Inside a drone's hull, a flight controller board sits in an open case and needs a top that clamps it and guards its parts, while its barometer still feels the air. From the board's middle and its top face, the case's rim is 46 x 32 mm with 4 mm corners, level with the board. Two 2.2 x 8 mm tapping screws at (-17.3, -10.3) and (17.3, 10.3) run through the 1.6 mm board into posts whose holes end at 6.6 mm depth; their heads are 4.2 mm across. Three sockets have their plugs pulled upward: 12 mm long at (-16.6, 3), 8 mm at (16.6, 1.3) and 5 mm at (16.6, -8), all lengthwise in y. A pairing button at (-8, -9.5) is pressed with a pin, and a lamp at (8, 10.5) must be seen. 3,000 a year.

The cover repeats the case's 46 x 32 mm outline and is moulded in ABS with 1.5 mm walls. At 6.2 mm high it leaves 4.7 mm over the board.

Two hollow columns reach down to the board to press it onto the case's posts, so the same two screws hold board and cover. The cover's rim ends 0.3 mm higher than the columns. A 1.6 mm board may be 0.16 mm thinner, and a rim level with the columns would then land on the case first and leave the board loose. Set back, it still clears the case by 0.14 mm over the thinnest board, so the columns land first. The heads bear on shoulders 2 mm above the board. From there an 8 mm screw ends 6 mm down, 0.6 mm short of the hole's end, with 4.4 mm in the post. A shoulder lower than 1.4 mm would drive it into the floor. The 4.6 mm wells sink the heads below the top.

One window, 6 x 13.6 mm, serves the long plug. The two short plugs share another of 6 x 17.4 mm, which avoids a thin bar between them. Both leave about 0.8 mm at the plugs' ends, and let air reach the barometer.

Two 3 mm holes serve the button and lamp. All openings face up, so pins in the cavity shut off on the core and no slide is needed. The upper edge is rounded by 1.2 mm.

The part in build123d (millimetres):

```python
"""Controller cover."""

import math
from functools import cache
from build123d import *

DRAFT = 1
CASE_L = 46
CASE_W = 32
CASE_WALL = 1.5
CASE_LID = 6.2
CASE_GAP = 0.3  # from the case's rim to the cover's, so that the columns clamp a thin board too
FC_HOLES = ((-17.3, -10.3), (17.3, 10.3))
FC_LINK, FC_GPS, FC_RADIO, FC_PAIR, FC_LAMP = (-16.6, 3), (16.6, 1.3), (16.6, -8), (-8, -9.5), (8, 10.5)
UP = (Align.CENTER, Align.CENTER, Align.MIN)
CUT = Mode.SUBTRACT


def tan(degrees):
    return math.tan(math.radians(degrees))


def post(d, z0, z1, draft=0.0, mode=Mode.ADD):
    """A boss, pin or hole of diameter d at z0, which widens by the draft on its way to z1."""
    far = d / 2 + abs(z1 - z0) * tan(draft)
    with Locations((0, 0, min(z0, z1))):
        if draft:
            Cone(*((d / 2, far) if z1 > z0 else (far, d / 2)), abs(z1 - z0), align=UP, mode=mode)
        else:
            Cylinder(d / 2, abs(z1 - z0), align=UP, mode=mode)


@cache
def cover_skin():
    with BuildPart() as skin:
        with BuildSketch():
            RectangleRounded(CASE_L, CASE_W, 4)
        extrude(amount=CASE_LID, taper=DRAFT)
        fillet(skin.faces().sort_by(Axis.Z)[-1].edges(), 1.2)
        with Locations(*FC_HOLES):
            post(4.6, 2, CASE_LID, DRAFT, CUT)
            post(2.4, 0, 2, mode=CUT)
        with BuildSketch(Plane.XY.offset(CASE_LID - CASE_WALL - 0.5)):  # over the plugs, the pairing button and the lamp
            for (x, y), length in ((FC_LINK, 13.6), (((FC_GPS[0], (FC_GPS[1] + FC_RADIO[1]) / 2 + 0.7)), 17.4)):
                with Locations((x, y)):
                    RectangleRounded(6, length, 1)
            with Locations(FC_PAIR, FC_LAMP):
                Circle(1.5)
        extrude(amount=CASE_WALL + 1, mode=CUT)
    return skin.part


@cache
def cover_room():
    with BuildPart() as room:
        with BuildSketch():
            RectangleRounded(CASE_L - 2 * CASE_WALL, CASE_W - 2 * CASE_WALL, 4 - CASE_WALL)
        extrude(amount=CASE_LID - CASE_WALL, taper=DRAFT)
        Box(CASE_L + 2, CASE_W + 2, CASE_GAP, align=UP)  # sets the rim back, but not the columns
        with Locations(*FC_HOLES):
            post(6.6, 0, CASE_LID, DRAFT, CUT)
    return room.part


with BuildPart() as cover:
    add(cover_skin())
    add(cover_room(), mode=CUT)

result = cover.part
```
